Please design the floor plate that ties a glazing robot's steering unit to its frame. The datum is the steering axis, x forward.

A bearing housing, 90 mm across, passes through at the datum. Its flange pulls up from below on four M10 screws at x ±46, y ±42. Ballast hangs 8 mm above the plate from x -37 rearward. Frame plates are welded round it: inner faces at y ±228 behind x -22 and ±216 ahead of it, ends at x -351 and +275. A post 134 mm wide passes down through it from x 65 to the front end.

On top sit a power pack (M8 at x 3 and 217, y 143) and two pumps (M5 at x 5 and 201, y -108 and -178). The steering unit's two wheels together push up with 8 kN, and fore and aft with 2.4 kN at the floor, 287 mm below mid-plate. We need 150 a year.

One flat plate can do all of this, so it is plasma-cut from 20 mm S355, welded in round its edges and painted with the frame. Plasma makes no good hole that is much smaller than the plate is thick, so all holes but the housing's are drilled, those at the corners before the outline is cut.

The fore-and-aft push gives 2.4 kN × 0.287 m = 0.69 kNm. Across the housing hole and the three tapped holes beside it 432 - 92 - 8 - 5 - 5 = 322 mm of plate is left, with a section modulus of 21.5 cm³, so it sees 32 MPa, and at most 58 more from the upward 8 kN × 0.626 m / 4.

The housing hole is 92 mm, 1 mm clear all round. The four M10 holes are countersunk, because a cap head is 10 mm high and the ballast hangs only 8 mm above the rear two. The power pack and pumps screw into tapped holes, so nobody needs to hold a nut underneath.

The post stands in a notch that is open to the front. At 134 mm, like the post, the notch would leave no play for a plasma-cut edge and a welded post, so it is 136 mm wide; the welds fill the 1 mm on each side. Holes of 8 mm at the notch's inner corners, and where the plate steps from 228 to 216 mm, let the square-edged neighbours seat.

The part in CadQuery (millimetres):

```python
"""Deck, with its underside at z = 0. The steering axis, which is the brief's datum, stands at x = -915."""

import cadquery as cq

PLATE = 12
WEB = 8
CLEAR = {3: 3.4, 4: 4.5, 5: 5.5, 6: 6.6, 8: 9, 10: 11, 12: 13.5, 16: 17.5}
HALF_WIDTH = 240
SILL_IN = HALF_WIDTH - PLATE
RAIL_IN = SILL_IN - PLATE
TAIL_X = -1274
BULKHEAD_X = -937
DECK_THICK = 20
CROSS_X = -640
POST_IN = 55
POST_REAR = -850
POST_OUT = POST_IN + PLATE
NOTCH_OUT = POST_OUT + 1  # play for a plasma-cut edge and a welded post
STEER_X = -915  # the steering axis
HOUSING_D = 90
HOUSING_SCREWS = [(x, y) for x in (-46, 46) for y in (-42, 42)]
PACK_AT, PACK_PITCH = (-805, 143), 214
PUMPS_AT, PUMP_PITCH = [(-812, -108), (-812, -178)], 196


def feet(x, y, pitch):
    return [(x - pitch / 2, y), (x + pitch / 2, y)]


half = [
    (TAIL_X + WEB, SILL_IN),
    (BULKHEAD_X, SILL_IN),
    (BULKHEAD_X, RAIL_IN),
    (CROSS_X, RAIL_IN),
    (CROSS_X, NOTCH_OUT),
    (POST_REAR, NOTCH_OUT),
]
corners = [(x, side * y) for x, y in ((POST_REAR, NOTCH_OUT), (BULKHEAD_X, RAIL_IN)) for side in (-1, 1)]

result = (
    cq.Workplane("XY")
    .polyline(half + [(x, -y) for x, y in reversed(half)])
    .close()
    .extrude(DECK_THICK)
    .faces(">Z")
    .workplane(origin=(0, 0, DECK_THICK))
    .pushPoints(corners)
    .hole(8)
    .pushPoints([(STEER_X, 0)])
    .hole(HOUSING_D + 2)
    .pushPoints(feet(*PACK_AT, PACK_PITCH))
    .hole(8)
    .pushPoints([foot for at in PUMPS_AT for foot in feet(*at, PUMP_PITCH)])
    .hole(5)
    # Through holes for ISO 10642 screws
    .pushPoints([(STEER_X + x, y) for x, y in HOUSING_SCREWS])
    .cskHole(CLEAR[10], 2 * 1.12 * 10, 90)
)
```
